- Carries a gearmotor and the crankshaft it turns, inside a benchtop bag mixer. 40 a year.
- Datum: the gearhead's mounting face, on the crank's axis.
- Gearhead: 60 mm frame, centring pilot 40 mm across and 3 mm long, four M5 threads on a 52 mm circle at 45°. Its shaft may take 400 N sideways.
- Crankshaft: two bearings, 25 x 37 x 7 mm, with centres 20 mm apart. A loose 1.7 mm ring lies between the rear one and the pilot.
- Four posts end 34 mm in front of the datum, at ±45 mm across and ±38 mm up. Each has a spigot 10 mm across and 4 mm long, and an M6 thread.
- The crank turns 1 mm in front of the posts' end plane and sweeps over the gearhead's screws.
- A nearly upright connecting rod pushes and pulls with up to 410 N, 56 mm in front of the datum.
- A park sensor needs two M3 threads, 19 mm apart, 45 mm to the right of the axis.
- Dry, closed housing.

The rod's 410 N is more than the gearhead's shaft may take, so this plate must carry it through the crankshaft's bearings. The front one gets 410 x 47.5/20 = 974 N.

I mill the plate from 6061 and anodise it. Both bearings share one 37 mm bore, cut in the same set-up as the 40 mm pilot seat, so gearhead and crankshaft line up without adjustment.

The depth adds up from the front: a 2 mm lip that stops the first bearing, 27 mm for the bearings and the space between them, and 5 mm for ring and pilot. That makes the 34 mm between posts and gearhead. Only a 62 mm boss needs this depth; the 108 x 94 mm flange that reaches the posts is 12 mm thick.

The crank passes 1 mm away, so the gearhead's screw heads sink into 8 mm counterbores. The posts' spigots sit in 10 mm seats, 4.5 mm deep, so the faces meet before the spigots bottom.

The part in CadQuery (millimetres):

```python
"""Motor plate. Its boss holds the two bearings of the crankshaft, and centres the gearhead on them."""

import cadquery as cq

LEAD_IN = 0.5
FRAME_Y = 30
FRONT_T = 15
PLATE_T = 12
PLATE_R = 8
SPACER_LENGTH = 60
SPIGOT_D = 10
SPIGOT_LENGTH = 4
REAR_PLATE_Y = FRAME_Y + FRONT_T + SPACER_LENGTH
MOTOR_PLATE_Y = REAR_PLATE_Y + PLATE_T + SPACER_LENGTH
MOTOR_POSTS, MOTOR_PLATE = (90, 76), (108, 94)
GEARHEAD_PILOT = 40
GEARHEAD_PCD = 52
MOTOR_BOSS, BOSS_LIP, PILOT_DEPTH, GEARHEAD_SCREW_SEAT = (62, 22), (34, 2), 5, 8
GEARHEAD_Y = MOTOR_PLATE_Y + PLATE_T + MOTOR_BOSS[1]
CRANK_BEARING_D = 37
SENSOR_R, SENSOR_SCREWS = 45, 19
CLEARANCE = {3: 3.4, 4: 4.5, 5: 5.5, 6: 6.6, 8: 9}

SENSOR_HOLES = [(SENSOR_R, side * SENSOR_SCREWS / 2) for side in (-1, 1)]


def seat(at, diameter, depth=None):
    """A fitting bore with its lead-in."""
    return at.cskHole(diameter, diameter + 2 * LEAD_IN, 90, depth)


MOTOR_PLATE_T = GEARHEAD_Y - MOTOR_PLATE_Y

plate = (
    cq.Workplane("XY", origin=(0, 0, MOTOR_BOSS[1]))
    .rect(*MOTOR_PLATE)
    .extrude(PLATE_T)
    .edges("|Z")
    .fillet(PLATE_R)
    .union(cq.Workplane("XY").circle(MOTOR_BOSS[0] / 2).extrude(MOTOR_BOSS[1]))
)

# Gearhead pilot, boss lip and crank bearings, from below
plate = seat(plate.faces("<Z").workplane(origin=(0, 0, 0)), GEARHEAD_PILOT, PILOT_DEPTH)
plate = plate.faces("<Z").workplane(origin=(0, 0, 0)).hole(BOSS_LIP[0])
plate = seat(
    plate.faces("<Z").workplane(offset=-PILOT_DEPTH, origin=(0, 0, 0)),
    CRANK_BEARING_D,
    MOTOR_PLATE_T - PILOT_DEPTH - BOSS_LIP[1],
)

# Gearhead screws, post spigots and sensor screws, from above
plate = (
    plate.faces(">Z")
    .workplane(origin=(0, 0, MOTOR_PLATE_T))
    .polarArray(GEARHEAD_PCD / 2, 45, 360, 4)
    .cboreHole(CLEARANCE[5], 9.5, GEARHEAD_SCREW_SEAT)
)
plate = seat(
    plate.faces(">Z").workplane(origin=(0, 0, MOTOR_PLATE_T)).rarray(*MOTOR_POSTS, 2, 2),
    SPIGOT_D,
    SPIGOT_LENGTH + 0.5,
)
plate = (
    plate.faces(">Z")
    .workplane(origin=(0, 0, MOTOR_PLATE_T))
    .rarray(*MOTOR_POSTS, 2, 2)
    .hole(CLEARANCE[6])
    .faces(">Z")
    .workplane(origin=(0, 0, MOTOR_PLATE_T))
    .pushPoints(SENSOR_HOLES)
    .hole(3)
)

result = plate
```
